- Hollow pivot on one prong of a robot's forearm. The wrist swings on it by ±120°, and the leads of the last motor pass through it.
- Datum: the prong's outer seat, z=0, with z toward the wrist.
- Prong: bore Ø42, 5 mm deep; six M3 threads on Ø52, the first at 30°; recess Ø75 round the seat.
- Wrist: ball bearing 35×47×7, from z=8.5 to 15.5, its outer ring pressed into the wrist.
- The drive on the other prong already fixes the wrist along the axis, so this pivot mustn't.
- Leads: their plugs measure 11×15 mm and must pass, inside a lining 1.5 mm thick.
- Load: about 200 N, radial.
- Number: 300 a year.

The plugs set the bore. Their diagonal is 18.6 mm; a 26 mm bore leaves 23 mm inside the lining, and still a 4.5 mm wall under the bearing. Strength is no issue: 200 N, 7 mm out from the prong, bends that wall at under 1 MPa. Aluminium keeps the end of the arm light, so I turn the hub from 7075 bar and drill it in a jig.

A Ø62 flange, 4 mm thick, takes the six screws. A pilot 0.04 mm under the prong's bore centres it. The journal is 35 g6, 34.975 to 34.991 mm, on which the inner ring can slide. Its shoulder stops at z=8.1, 0.4 mm short of the bearing, to leave the wrist's position to the drive side.

That gap alone isn't enough. The outer ring is tight in the wrist, so with the inner ring tight too, on a journal 0.01 mm over 35 mm, the hub holds the wrist along the axis until the ring slips, at about 250 N. The hub stands still and the wrist swings, so the inner ring needs no press. A bearing's bore may be 0.012 mm under 35 mm, which leaves the tightest pair 0.003 mm tight. So each hub must slide into its bearing by hand; one that doesn't is changed for a smaller one.

CAD program (CadQuery, mm):

```python
"""Wrist hub."""

import cadquery as cq

LEAD_IN, PLAY = 0.5, 0.04               # at seats; off the diameter of spigots
JOURNAL_PLAY = 0.017                    # off the journal's diameter: the middle of g6, on which the inner ring slides
PRONG_Y = 46

PRONG_FLOOR = 51
SMALL_BEARING, WRIST_BEARING_Y = (35, 47, 7), 35.5           # 6807
WRIST_HUB, WRIST_HUB_T, WRIST_HUB_PILOT, WRIST_HUB_PCD, WRIST_HUB_BORE = 62, 4, 42, 52, 26


def shaft_ends(r, z0, z1, c=LEAD_IN):
    return [(r - c, z0), (r, z0 + c), (r, z1 - c), (r - c, z1)]


def bore_ends(r, z0, z1, c=LEAD_IN):
    return [(r + c, z0), (r, z0 + c), (r, z1 - c), (r + c, z1)]


WRIST_HUB_L, WRIST_JOURNAL = PRONG_FLOOR - WRIST_BEARING_Y, (SMALL_BEARING[0] - JOURNAL_PLAY) / 2
WRIST_FLOAT = 0.4       # gap between the shoulder and the bearing's inner ring
WRIST_SHOULDER = WRIST_HUB_L - SMALL_BEARING[2] - WRIST_FLOAT
WRIST_HUB_PROFILE = [
    *shaft_ends(WRIST_HUB / 2, -WRIST_HUB_T, 0),
    ((WRIST_HUB_PILOT - PLAY) / 2, 0),
    *shaft_ends((WRIST_HUB_PILOT - PLAY) / 2, 0, PRONG_FLOOR - PRONG_Y)[2:],
    (19, PRONG_FLOOR - PRONG_Y),
    (19, WRIST_SHOULDER),
    (WRIST_JOURNAL, WRIST_SHOULDER),
    *shaft_ends(WRIST_JOURNAL, 0, WRIST_HUB_L)[2:],
    *bore_ends(WRIST_HUB_BORE / 2, -WRIST_HUB_T, WRIST_HUB_L)[::-1],
]
WRIST_HUB_CLEAR = (
    cq.Workplane("XY", origin=(0, 0, -WRIST_HUB_T))
    .polarArray(WRIST_HUB_PCD / 2, 30, 360, 6)
    .circle(3.4 / 2)
    .extrude(WRIST_HUB_T + 0.5)
)

hub = (
    cq.Workplane("XZ")
    .polyline(WRIST_HUB_PROFILE)
    .close()
    .revolve(360, (0, 0, 0), (0, 1, 0))
    .cut(WRIST_HUB_CLEAR)
)

result = hub
```
